- Stands on a cart's base, holds one servo and carries one end of a tilting cradle. Students should see the servo.
- Datum: the servo's front face and its output axis. The base's top is 51 mm below the axis.
- Servo: 28.5 wide, 34 deep, 46.5 high, top 11.25 above the axis. Its 20.5 mm horn stands 2 mm proud; a 20 mm gear hub meets it.
- Servo threads: M2.5 in both sides, 11 behind and 4 below the datum, and 23 behind and 28 below. Plugs enter the back, 19 below the axis.
- Pivot pin: 8 mm, knurled, 7 mm long, on the axis; its collar seats 45.5 behind the datum. Load 160 N, 5 mm further back.
- Base holes: M4 at ±11.5 and 4 mm dowels at 0, in rows 3.5 and 27.5 behind.
- Leads to hold beside the pin: four of 2 mm, three of 1.2 mm on either side.
- Room: 4.7 in front, to the gear's back; 47 behind; ±31 sideways. On the side without the 2 mm leads, a socket on the cradle swings to 23.7 from the axis, below it and 17 to 29 behind the datum.
- Twenty a year.

Servo and pin must share one axis, so one piece holds both. At twenty a year it is printed, in clear PETG to show the servo.

The pocket is open on top and 38 mm deep. The servo drops in behind the 4 mm front wall, then slides forward until its horn enters a 22 mm hole. Screws go in through the 4 mm side walls.

The pin sits in a bridge 19 mm high. Below it the back is open for the plugs. The load hangs 16.5 mm behind the foot: 160 N x 16.5 mm on two side walls of 4.05 x 19 mm gives 5.4 MPa. Printed upright, with supports under the bridge, that stress runs along the layers. The pin's seat is reamed.

Below the pocket, 15.75 mm of solid foot takes four heat-set M4 inserts and two blind dowel holes. Forks on the bridge's sides grip the leads.

The model, in FreeCAD:

```python
"""Servo tower."""

from math import radians, tan
import FreeCAD as App
import Part
from FreeCAD import Vector

LEAD = 0.4  # lead-in on bores
CLEAR = {2.5: 2.9, 3: 3.4, 4: 4.5}  # clearance holes by screw size
INSERT_WALL = 0.5  # a heat-set insert stands this far round its thread
CASTER_H = 72
CELL_T = 5
BUTTON_H = 4
BASE_T = 10
BASE_Z = CASTER_H + CELL_T + BUTTON_H
BASE_TOP = BASE_Z + BASE_T
KEEL_R = 50
KEEL_GAP = 1  # the cradle's round underside, KEEL_R below the axis, runs this far clear of the base
AXIS_Z = BASE_TOP + KEEL_GAP + KEEL_R
SERVO_W, SERVO_H, SERVO_L, SERVO_TOP = 28.5, 46.5, 34, 11.25
HORN_D = 20.5
SERVO_SIDE_HOLES = [(11, -4), (23, -28)]  # behind the front face, above the axis; a diagonal of the 12 x 24 pattern
TOWER_W, TOWER_TOP, TOWER_FRONT_T = 37, 16.5, 4
POCKET_W, POCKET_L, TOWER_BACK = SERVO_W + 0.4, SERVO_L + 4, 45.5
POCKET_FLOOR = SERVO_TOP - SERVO_H
TOWER_FOOT = BASE_TOP - AXIS_Z
BRIDGE_Z, BRIDGE_TOP = -10, 9  # the bridge for the pivot pin; the plugs lie under it
TOWER_SCREWS = [(x, y) for x in (-11.5, 11.5) for y in (3.5, 27.5)]
TOWER_DOWELS = [(0, 3.5), (0, 27.5)]
DOWEL_D = 4
DOWEL_PLAY = 0.1
DOWEL_IN_TOWER = 7
DRILL_POINT = 118
CELL_CLAMP, BUS_CLAMP = (23.2, 43, -7.5), (21, 38, -7.5)  # forks on the bridge's sides, where the leads leave the base
BEARING_BORE = 8
CELL_LEAD_D = 2
BUS_WIRE_D = 1.2
HOOK_L, HOOK_WALL, HOOK_PLAY, HOOK_LIP = 5, 1.5, 0.2, 0.3  # forks that the leads are pressed into


def bore(d, depth, lead=LEAD):
    """A hole down from z = 0, with a lead-in."""
    hole = Part.makeCylinder(d / 2, depth, Vector(0, 0, -depth))
    return hole.fuse(Part.makeCone(d / 2, d / 2 + lead, lead, Vector(0, 0, -lead)))


def blind_hole(d, depth):
    """A drilled blind hole down from z = 0."""
    r = d / 2
    point = r / tan(radians(DRILL_POINT / 2))
    hole = Part.makeCylinder(r, depth, Vector(0, 0, -depth))
    return hole.fuse(Part.makeCone(0, r, point, Vector(0, 0, -depth - point)))


def lead_hook(d, stack, foot, lip=HOOK_LIP):
    """A fork with a narrow mouth for leads that run along x, one above the other about z = 0; it stands foot lower."""
    slot, room = d + HOOK_PLAY, stack + HOOK_PLAY
    mouth = d - lip
    top = room / 2 + HOOK_WALL
    half = [
        (slot / 2 + HOOK_WALL, -foot),
        (slot / 2 + HOOK_WALL, top),
        (slot / 2, top),  # lead-in
        (mouth / 2, top - (slot - mouth)),
        (mouth / 2, room / 2),
        (slot / 2, room / 2),
        (slot / 2, -room / 2),
    ]
    outline = half + [(-y, z) for y, z in reversed(half)]
    points = [Vector(-HOOK_L / 2, y, z) for y, z in outline]
    return Part.Face(Part.makePolygon(points + points[:1])).extrude(Vector(HOOK_L, 0, 0))


def insert_hole(size, depth):
    return bore(size + 2 * INSERT_WALL, depth, 0.3)


def block(width, length, height, y, z):
    """A box centred on x = 0, from y and z up."""
    return Part.makeBox(width, length, height, Vector(-width / 2, y, z))


def put(shape, place):
    return shape.transformed(place.toMatrix())


TO_Y = App.Rotation(Vector(1, 0, 0), -90)
FLIP = App.Rotation(Vector(1, 0, 0), 180)
SIDE_SEATS = [
    App.Placement(Vector(i * TOWER_W / 2, y, z), App.Rotation(Vector(0, 1, 0), i * 90))
    for i in (-1, 1)
    for y, z in SERVO_SIDE_HOLES
]

tower = block(TOWER_W, TOWER_FRONT_T + TOWER_BACK, TOWER_TOP - TOWER_FOOT, -TOWER_FRONT_T, TOWER_FOOT)
tower = tower.cut(block(POCKET_W, POCKET_L, 2 * KEEL_R, 0, POCKET_FLOOR))
rim = [e for e in tower.Edges if all(abs(v.Z - TOWER_TOP) < 1e-4 for v in e.Vertexes)]
tower = tower.makeChamfer(1, rim)
tower = tower.cut(block(TOWER_W, TOWER_BACK, BRIDGE_Z - TOWER_FOOT, SERVO_L, TOWER_FOOT))
tower = tower.cut(block(TOWER_W, TOWER_BACK, TOWER_TOP, SERVO_L - 4, BRIDGE_TOP))

hooks = []
for side, (x, y, z), d, leads in ((1, CELL_CLAMP, CELL_LEAD_D, 4), (1, BUS_CLAMP, BUS_WIRE_D, 3), (-1, BUS_CLAMP, BUS_WIRE_D, 3)):
    place = App.Placement(Vector(side * x, y, z), App.Rotation(Vector(0, 1, 0), side * 90))
    hooks.append(put(lead_hook(d, leads * d, x - TOWER_W / 2), place))
tower = tower.multiFuse(hooks).removeSplitter()

holes = [
    put(bore(HORN_D + 1.5, TOWER_FRONT_T), App.Placement(Vector(0, -TOWER_FRONT_T, 0), App.Rotation(Vector(1, 0, 0), 90))),
    put(bore(BEARING_BORE, TOWER_BACK - POCKET_L), App.Placement(Vector(0, TOWER_BACK, 0), TO_Y)),
]
for seat in SIDE_SEATS:
    holes.append(put(Part.makeCylinder(CLEAR[2.5] / 2, TOWER_W / 4, Vector(0, 0, -TOWER_W / 4)), seat))
for x, y in TOWER_SCREWS:
    holes.append(put(insert_hole(4, 10), App.Placement(Vector(x, y, TOWER_FOOT), FLIP)))
for x, y in TOWER_DOWELS:
    place = App.Placement(Vector(x, y, TOWER_FOOT), FLIP)
    holes.append(put(bore(DOWEL_D + DOWEL_PLAY, 1), place))
    holes.append(put(blind_hole(DOWEL_D + DOWEL_PLAY, DOWEL_IN_TOWER), place))
for hole in holes:
    tower = tower.cut(hole)

result = tower.removeSplitter()
Part.show(result)
```
